Loose wires in a quadcopter chafe on the edge of its top plate, next to the four posts that carry it. Each post needs a soft guard just under the plate.

- Datum: the post's axis, at the plate's underside.
- The post is a hexagon, 5 mm across flats.
- The plate's edge passes 4.3 mm from the axis, on the side that a corner of the post faces.
- At the front posts, a metal upright stands 4.6 mm from the axis on the side of one flat. Below it, the top of another plate lies 8.1 mm down.
- The guard must not slide down in flight, and must go on by hand before the top plate is fitted.
- 12,000 a year, all alike.

The guard must grip a post and be kind to wires, which suits TPU. At 12,000 a year it is injection moulded.

Outside, it is an octagon 8.4 mm across. Its sides lie 4.2 mm from the axis and taper to 4.1 mm at the top, about 0.2 mm inside the plate's edge, so wires cannot hook under it. They also clear the metal upright by 0.4 mm. A height of 8 mm leaves 0.1 mm above the lower plate.

A bore that was tight all the way would be hard to push on. Only the top 2 mm grips, at 4.7 mm across flats, or 0.15 mm of squeeze on each face. A 1 mm ramp leads into it. Below that the bore clears the post and widens downward, so it guides the collar on and releases from the mould's core. The lower outside edge is bevelled 0.5 mm.

The model, in CadQuery:

```python
"""Collar. Grips its standoff and keeps wires off the top plate's edge.
The origin is on the post's axis at the collar's lower end, 8 mm below the plate's underside; z points up to the plate."""

import math
import cadquery as cq

STANDOFF_AF = 5
PLAY = 0.1
TPU_GRIP = 0.15
DRAFT = 1  # on moulded walls


def polar(length, angle):
    return length * math.cos(math.radians(angle)), length * math.sin(math.radians(angle))


COLLAR_W, COLLAR_H, COLLAR_EDGE, COLLAR_BEVEL = 8.4, 8, 1.1, 0.5
COLLAR_RING, COLLAR_RAMP = 2, 1


def lean(height):
    return height * math.tan(math.radians(DRAFT))


def octagon(inset=0):
    """The collar's outline with every side moved inward."""
    half = COLLAR_W / 2 - inset
    cut = COLLAR_W / 2 - COLLAR_EDGE - inset * (math.sqrt(2) - 1)
    return [
        (half, -cut), (half, cut), (cut, half), (-cut, half),
        (-half, cut), (-half, -cut), (-cut, -half), (cut, -half),
    ]


def hexagon(across_flats, rotation=0):
    return [polar(across_flats / math.sqrt(3), rotation + 60 * k) for k in range(6)]


def collar_bore():
    """Clear of the standoff, up to a ramp and a tight ring at the top."""
    clear, tight, ring = STANDOFF_AF + PLAY, STANDOFF_AF - 2 * TPU_GRIP, COLLAR_H - COLLAR_RING
    return (
        cq.Workplane("XY")
        .polyline(hexagon(clear + 2 * lean(ring), 30)).close()
        .workplane(offset=ring - COLLAR_RAMP)
        .polyline(hexagon(clear, 30)).close()
        .workplane(offset=COLLAR_RAMP)
        .polyline(hexagon(tight, 30)).close()
        .workplane(offset=COLLAR_RING)
        .polyline(hexagon(tight, 30)).close()
        .loft(ruled=True)
    )


collar = (
    cq.Workplane("XY")
    .polyline(octagon(COLLAR_BEVEL)).close()
    .workplane(offset=COLLAR_BEVEL)
    .polyline(octagon()).close()
    .workplane(offset=COLLAR_H - COLLAR_BEVEL)
    .polyline(octagon(lean(COLLAR_H))).close()
    .loft(ruled=True)
    .cut(collar_bore())
)

result = collar
```
